Each robot has two camera pods, tubes closed by a cap at both ends. All four joints need a seal, which makes 480 a year. A leak would fog the optics.

Joint face, flat and stiff, from its centre:
- Tube and cap share one outline: 84 mm wide, 92 mm high, the corners cut off by 22 mm at 45° and rounded 10 mm.
- The tube's wall is 3 mm. One side wall is 6 mm, and it lies on the left at some joints and on the right at others.
- Four M3 screws at (±28, ±31) mm, in round bosses of 9 mm that join the wall.
- Gap when tightened: 1 mm.
- Cameras and leads fill the inside, so the seal should stay on the metal.
- Rain and sun, IP55, -25 to 50 °C.

One pattern should serve all four joints, or the fitter will mix them up. So I ignore the thicker side wall and make the gasket symmetrical: a band 3 mm wide along the common outline, which rests on metal at either end of either tube and with either face up.

At each screw the band joins a round pad of 9 mm with a 3.4 mm hole, the same size as the tube's boss. The pads seal round the screws, hold the thin band in place during assembly, and leave about 3 mm of rubber between hole and outer edge.

The material is solid EPDM, 1.2 mm thick, closed to 1 mm. On two flat, stiff faces a squeeze of 17% is enough, and EPDM bears sun and frost. Laser cutting from sheet needs no die.

The part in CadQuery (millimetres):

```python
"""Pod gasket."""

import math
import cadquery as cq

SEAM_GASKET_T = 1.2
POD_W = 84
POD_H = 92
POD_CHAMFER = 22
POD_WALL = 3
POD_BOSS_D = 9
POD_SCREWS = (56, 62)
CLEAR = {2: 2.4, 3: 3.4, 4: 4.5, 5: 5.5, 6: 6.6, 8: 9}


def octagon(inset=0):
    c = POD_CHAMFER - inset * (2 - math.sqrt(2))
    return (
        cq.Workplane("XY")
        .rect(POD_W - 2 * inset, POD_H - 2 * inset)
        .extrude(SEAM_GASKET_T)
        .edges("|Z")
        .chamfer(c)
        .edges("|Z")
        .fillet(10 - inset)
    )


screws = cq.Workplane("XY").rarray(*POD_SCREWS, 2, 2)
bosses = screws.circle(POD_BOSS_D / 2).extrude(SEAM_GASKET_T)
holes = screws.circle(CLEAR[3] / 2).extrude(SEAM_GASKET_T, combine=False)

gasket = octagon().cut(octagon(POD_WALL)).union(bosses).cut(holes)

result = gasket
```
